This shaft drives a vane vacuum pump's rotor and fan at 1,420 rpm and carries the front of the motor's rotor, which has only a rear bearing. Positions are mm from the chamber's rear wall, forward positive.

- Pump rotor, 0 to 114: bored 26 for its rear 22 mm, then 29; 8 mm keyway. It goes on from the motor end and must sit tight.
- Needle bearings without inner rings, 25 bore: −21 to −1, 115 to 135.
- Lip seals, 25 bore: −32.5 to −25.5, 138.5 to 145.5.
- Motor rotor, 24 bore, 8 mm keyway: −126 to −44.
- Fan, 20 bore with a flat 8.5 from the axis: 149 to 173, clamped by an M6 screw.

Torque is 7.4 N·m, and gas pushes the rotor sideways with up to 0.16 MPa × 84 × 114 mm = 1.5 kN. Oil reaches 75 °C. 3,000 a year.

The needles and seal lips run directly on the shaft, so it is C45 steel, turned, induction hardened and ground. Torque doesn't set the diameters: on the 20 mm of metal left under the motor's keyway, 7.4 N·m gives 16 × 7,400 / (π × 20³) = 4.7 MPa.

The rotor sits on two seats of 26.02 and 29.02 mm, each 19 mm long and a light press in its bore. Between them a 28.6 mm land clears the 29 mm bore and holds the key. The rotor therefore slides over its key before either seat grips, and only about the last 22 mm need the press. The land's rear shoulder stops it.

A 3 mm taper ahead of the front journal opens the seal's lip as it goes on. The fan's end is 19.9 mm, with a flat and an M6 thread. Both keyways and the flat face the same way, so they can be milled without turning the shaft.

The model, in CadQuery:

```python
"""Shaft, standing on its motor end: z = 0 is there, the chamber's rear wall is at z = 123, and z rises toward the fan.

The stations among the constants, such as FLOOR_Y for that wall, count backward from a point 44 mm ahead of the shaft's fan end.
"""

import cadquery as cq

FACE_Y = 103
FLOOR_Y = 217
MOTOR_Y = 253
PITCH = 1
END_FLOAT = 0.08
JOURNAL, MOTOR_SHAFT_D, FAN_SHAFT_D, FAN_FLAT = 25, 24, 20, 8.5
REAR_SEAT, FRONT_SEAT, KEY_LAND, SEAT_L, PRESS = 26, 29, 28.6, 22, 0.02  # the rotor slides over its key before the seats grip, and stops on the land
SHAFT_FRONT, FAN_Y, SHAFT_REAR = 44, 68, 340
KEY_W = 8
KEY_H = 7
KEY_L = 50
KEY_SUNK = 4
KEY_YS = (160, 305)


def shaft_profile():
    """(r, z) from the motor's end up to the front seat, and from there to the fan's end."""
    motor, journal, rear, land, ahead = (d / 2 for d in (MOTOR_SHAFT_D, JOURNAL, REAR_SEAT + PRESS, KEY_LAND, FRONT_SEAT + PRESS))
    shoulder, fan = FLOOR_Y - END_FLOAT / 2 - SEAT_L, FAN_SHAFT_D / 2 - 0.05
    rising = [(motor - 1, SHAFT_REAR), (motor, SHAFT_REAR - 2), (motor, MOTOR_Y + 5), (journal, MOTOR_Y + 3), (journal, FLOOR_Y - 1), (rear, FLOOR_Y - 3), (rear, shoulder),
              (land, shoulder), (land, FACE_Y + SEAT_L + 2), (ahead, FACE_Y + SEAT_L)]
    falling = [(ahead, FACE_Y + 3), (ahead - 0.8, FACE_Y + 1), (journal, FACE_Y + 1), (journal, FAN_Y + 3), (journal - 1.3, FAN_Y), (fan, FAN_Y), (fan, SHAFT_FRONT + 2), (fan - 0.8, SHAFT_FRONT)]
    return [[(r, SHAFT_REAR - y) for r, y in points] for points in (rising, falling)]


length, (rising, falling) = SHAFT_REAR - SHAFT_FRONT, shaft_profile()
shaft = (
    cq.Workplane("XZ")
    .polyline([(0, 0), *rising, *falling, (0, length)])
    .close()
    .revolve(360, (0, 0), (0, 1))
)

for y, d in zip(KEY_YS, (KEY_LAND, MOTOR_SHAFT_D)):  # DIN 6885 keyways
    keyway = (
        cq.Workplane("YZ", origin=(d / 2 - KEY_SUNK, 0, SHAFT_REAR - y))
        .slot2D(KEY_L, KEY_W, 90)
        .extrude(KEY_H)
    )
    shaft = shaft.cut(keyway)

flat = (
    cq.Workplane("XY", origin=(FAN_FLAT, 0, SHAFT_REAR - FAN_Y + 2))
    .box(20 - FAN_FLAT, 40, FAN_Y - 2 - SHAFT_FRONT, centered=(False, True, False))
)
shaft = shaft.cut(flat)

# Blind thread, with the tap drill's hole two pitches deeper
shaft = shaft.faces(">Z").workplane(origin=(0, 0, length)).hole(6, 17)
shaft = shaft.faces(">Z").workplane(origin=(0, 0, length)).hole(6 - PITCH, 17 + 2 * PITCH)

result = shaft
```
